A driven robot wheel needs the piece between its hub and its solid rubber tyre. Take the tyre's mid-plane as zero, outboard positive. The tyre has a plain bore of 150.2 mm, 60 mm wide and centred on zero. The hub's flange, 74 mm across, faces outboard at +20 mm, with a spigot 28 mm in diameter and 6 mm long, and six M6 threads on a 60 mm circle. The wheel carries 405 N and transmits up to 30 N m. Inboard, a fixed leg begins at -37 mm. It rolls on indoor concrete at up to 1 m/s and crosses 10 mm sills. Yearly need: 400.

Load and torque are modest, but the tyre must run true to the hub, so the rim is turned from 6061-T6 in two chuckings. Casting would still need the same turning on the bore and the tyre seat.

The tyre seat is 150 mm, which leaves 0.1 mm all round for adhesive, and 60 mm wide to match the rubber. Behind it the barrel wall is 4.5 mm. The web is 6 mm thick from +20 to +26 mm, as deep as the hub's spigot is long, and its bore of 28.05 mm centres on that spigot. The inboard edge ends at -30 mm, 7 mm short of the leg.

Six 6.6 mm holes take the hub's screws. Six small holes and six arc slots, 5 mm wide, are milled in the web. The slots leave lands about 17 mm wide: 30 N m at 58 mm radius is 517 N over 620 mm², less than 1 MPa.

The model, in CadQuery:

```python
"""Rim."""

import math
import cadquery as cq

LEAD = 0.5  # lead-in chamfer
SLIP = 0.05
CLEAR = {2: 2.4, 2.5: 2.9, 3: 3.4, 4: 4.5, 5: 5.5, 6: 6.6, 8: 9}
RIM_D = 150
RIM_W = 60
RIM_SEAT = 20
RIM_WEB = 6
HUB_PCD = 60
HUB_PILOT = 28


def polar(r, degrees):
    return r * math.cos(math.radians(degrees)), r * math.sin(math.radians(degrees))


def make_rim():
    face, edge = RIM_SEAT + RIM_WEB, RIM_W / 2
    bore, inner, outer = (HUB_PILOT + SLIP) / 2, (RIM_D - 9) / 2, RIM_D / 2
    u, v = polar(2, 45)
    rim = (
        cq.Workplane("XZ")
        .moveTo(bore + LEAD, RIM_SEAT)
        .lineTo(inner - 2, RIM_SEAT)
        .threePointArc((inner - 2 + u, RIM_SEAT - 2 + v), (inner, RIM_SEAT - 2))
        .lineTo(inner, -edge)
        .lineTo(outer - 1, -edge)
        .lineTo(outer, -edge + 1)
        .lineTo(outer, edge)
        .lineTo((RIM_D - 10) / 2, edge)
        .lineTo((RIM_D - 18) / 2, face)
        .lineTo(bore, face)
        .lineTo(bore, RIM_SEAT + LEAD)
        .close()
        .revolve(360, (0, 0), (0, 1))
    )
    rim = (
        rim.copyWorkplane(cq.Workplane("XY", origin=(0, 0, face)))
        .polarArray(HUB_PCD / 2, 0, 360, 6)
        .circle(CLEAR[6] / 2)
        .cutBlind(-RIM_WEB)
    )
    rim = (
        rim.copyWorkplane(cq.Workplane("XY", origin=(0, 0, face)))
        .polarArray(92 / 2, 30, 360, 6)
        .circle(7 / 2)
        .cutBlind(-RIM_WEB)
    )
    near, far = 58 - 5 / 2, 58 + 5 / 2
    slot = (
        cq.Workplane("XY", origin=(0, 0, face))
        .moveTo(*polar(far, -19))
        .threePointArc((far, 0), polar(far, 19))
        .tangentArcPoint(polar(near, 19), relative=False)
        .threePointArc((near, 0), polar(near, -19))
        .tangentArcPoint(polar(far, -19), relative=False)
        .close()
        .extrude(-RIM_WEB)
    )
    for k in range(6):
        rim = rim.cut(slot.rotate((0, 0, 0), (0, 0, 1), 60 * k))
    return rim


result = make_rim()
```
